A drone's tail must draw off its two booms for transport, and each boom needs one plug-in fitting that stays with the tail. Measured from the boom's end, aft positive, the boom is a tube of 25 mm with a 23 mm bore, inside a collar of 25.1 mm bore that overhangs the end by 8 mm. M3 screws enter through the collar from both sides, 6 mm ahead of the end. The tail's nylon socket starts at 8 mm, with a bore 18.1 mm across and 31 deep, and a 3 mm pin from below at 18 mm. An electrical plug, 14 mm across and 16 long with a 17 x 2 mm flange at its front, sits inside and its leads run aft. The tail's air load is 26 N, 95 mm aft; plan for 160 a year.

Repeated fitting and two screw threads call for metal, and the shape is round, so this is turned from 6061 bar.

It has three diameters. The front, 22.8 mm across, slides 26 mm into the boom with 0.2 mm of play. With an arm of two thirds of that length, the tail's 2.5 N m becomes a side force of roughly 145 N, which the tube carries easily. The middle, 25 mm across and 8 long, butts on the boom's end and fills the collar. The rear shank, 18 mm by 30, is bonded into the socket.

A 14.1 mm bore runs right through, and the plug's flange stops on the front face. The wall at the screws is still 4.35 mm, enough for the M3 threads. In the shank, bending gives only about 6 MPa. A 3.05 mm hole takes the pin, which sets the tail's angle.

The model, in CadQuery:

```python
"""Tail spigot. The origin lies on the axis at the boom's end; z points aft and y points down."""

import cadquery as cq

DOWEL_HOLE = 3.05
BOOM_D = 25
BOOM_WALL = 1
COLLAR_D = 31
COLLAR_OVER = 8
COLLAR_SCREW_Y = -6
SPIGOT_IN, SPIGOT_SHANK, SPIGOT_SHANK_D, SPIGOT_DOWEL_Y, TAIL_PLUG_D = 26, 30, 18, 18, 14

BREAK = 0.5
BORE_LEAD = 0.4
BOOM_SEAT_D = BOOM_D - 2 * BOOM_WALL - 0.2
SPIGOT_END = COLLAR_OVER + SPIGOT_SHANK
SPIGOT_PROFILE = [(BOOM_SEAT_D / 2 - 1, -SPIGOT_IN), (BOOM_SEAT_D / 2, 1 - SPIGOT_IN), (BOOM_SEAT_D / 2, 0), (BOOM_D / 2, 0),
                  (BOOM_D / 2, COLLAR_OVER), (SPIGOT_SHANK_D / 2, COLLAR_OVER), (SPIGOT_SHANK_D / 2, SPIGOT_END - BREAK),
                  (SPIGOT_SHANK_D / 2 - BREAK, SPIGOT_END)]
SPIGOT_BORE = TAIL_PLUG_D + 0.1


def turned(profile, bore, lead_in):
    (_, first), (_, last) = profile[0], profile[-1]
    inside = [(bore / 2 + lead_in, last), (bore / 2, last - lead_in), (bore / 2, first + lead_in), (bore / 2 + lead_in, first)]
    return cq.Workplane("XZ").polyline(profile + inside).close().revolve(360, (0, 0, 0), (0, 1, 0))


screw_hole = cq.Workplane("YZ").center(0, COLLAR_SCREW_Y).circle(3 / 2).extrude(COLLAR_D, both=True)  # M3
dowel_hole = cq.Workplane("XZ").center(0, SPIGOT_DOWEL_Y).circle(DOWEL_HOLE / 2).extrude(-COLLAR_D)

spigot = turned(SPIGOT_PROFILE, SPIGOT_BORE, BORE_LEAD).cut(screw_hole).cut(dowel_hole)

result = spigot
```
